This shaft crosses the head of an embroidery machine and drives needle and thread take-up at 1,000 rpm. Positions are in mm from the housing's left outer face; the right one is at 124. Two 6001 bearings, bore 12 and 8 wide, sit flush inside these faces. A mitre gear, whose teeth mesh near 77 at a mean radius of 15.5 mm, brings in up to 6 N m; the needle eccentric's rod, near 100, can take it all out at a throw of 10 mm. All hubs have a 12 mm bore and an M4 set screw: take-up cam at 21, gear at 89, needle eccentric at 108.1, handwheel at 129.5. These four screws must bear in one line, since they set the timing. A solid collar with an M4 set screw of its own fills 0 to -9 outside on the left, and the handwheel 124 to 146 on the right. 300 are needed a year.

Everything on this shaft has a 12 mm bore, so I keep one diameter from end to end. Hardened, ground shafting comes to size for bearings and hubs alike; it is cut to 156 mm, chamfered 0.5 mm at both ends, and only the flats are added.

Each timing screw gets a flat 1 mm deep and 8 mm long. The four are cut in one line, so cam, gear and eccentric are in phase once each screw sits on its flat. A screw can still be tightened on the round by mistake, so the fitter must feel for the flat first. The length lets each hub shift about 2 mm along the shaft. The two flats beside the right bearing stop 4 and 1.5 mm short of it, so its seat stays round. The collar's screw bears on the plain diameter.

Taking only an 11 mm round for the flatted section, 6 N m gives 16 x 6,000 / (π x 11³) = 23 MPa in torsion. The tooth force of 6 / 0.0155 = 387 N and the rod's 6 / 0.01 = 600 N, if they push the same way, add roughly 125 MPa in bending, which is still low for this steel.

CAD program (FreeCAD, mm):

```python
"""Head shaft. Its flats lie in one line, and so time the take-up cam to the eccentric.
It lies along z, with z = 0 at its left end, 10 mm outside the housing's left outer face: z is the brief's position plus 10."""

import FreeCAD as App
import Part
from FreeCAD import Vector

HEAD_W = 124
SHAFT_D = 12
TIMING_FLAT, TIMING_FLAT_L = 1, 8  # under the set screw of each hub that times needle, take-up and hook
MITRE_BACK = 32
LINK_T = 8
SIDE_PLAY = 0.3
SPINE_X = (9, 17)
LINK_X = SPINE_X[1] + SIDE_PLAY
LEVER_X = LINK_X + LINK_T + SIDE_PLAY
ROD_X = LEVER_X + LINK_T + SIDE_PLAY
CAM_X = (-36, -24)


def pin(d, z0, z1, lead=0.5):
    cylinder = Part.makeCylinder(d / 2, z1 - z0, Vector(0, 0, z0))
    rims = [e for e in cylinder.Edges if isinstance(e.Curve, Part.Circle)]
    return cylinder.makeChamfer(lead, rims)


HEAD_SHAFT_X = (-72, 84)
GEAR_SCREW, CAM_SCREW, ECCENTRIC_SCREW, HANDWHEEL_SCREW = MITRE_BACK - 5, -5, 12.5, 5.5
FLATS = [  # along the shaft
    x - HEAD_SHAFT_X[0]
    for x in (CAM_X[0] + CAM_SCREW, GEAR_SCREW, ROD_X - SIDE_PLAY + ECCENTRIC_SCREW, HEAD_W / 2 + HANDWHEEL_SCREW)
]


def timing_flats(shaft, d, places):
    """Cut across a shaft that lies along z, on the side toward +y."""
    for z in places:
        corner = Vector(-d, d / 2 - TIMING_FLAT, z - TIMING_FLAT_L / 2)
        shaft = shaft.cut(Part.makeBox(2 * d, d / 2 + TIMING_FLAT, TIMING_FLAT_L, corner))
    return shaft


shaft = pin(SHAFT_D, 0, HEAD_SHAFT_X[1] - HEAD_SHAFT_X[0])
result = timing_flats(shaft, SHAFT_D, FLATS)
Part.show(result)
```
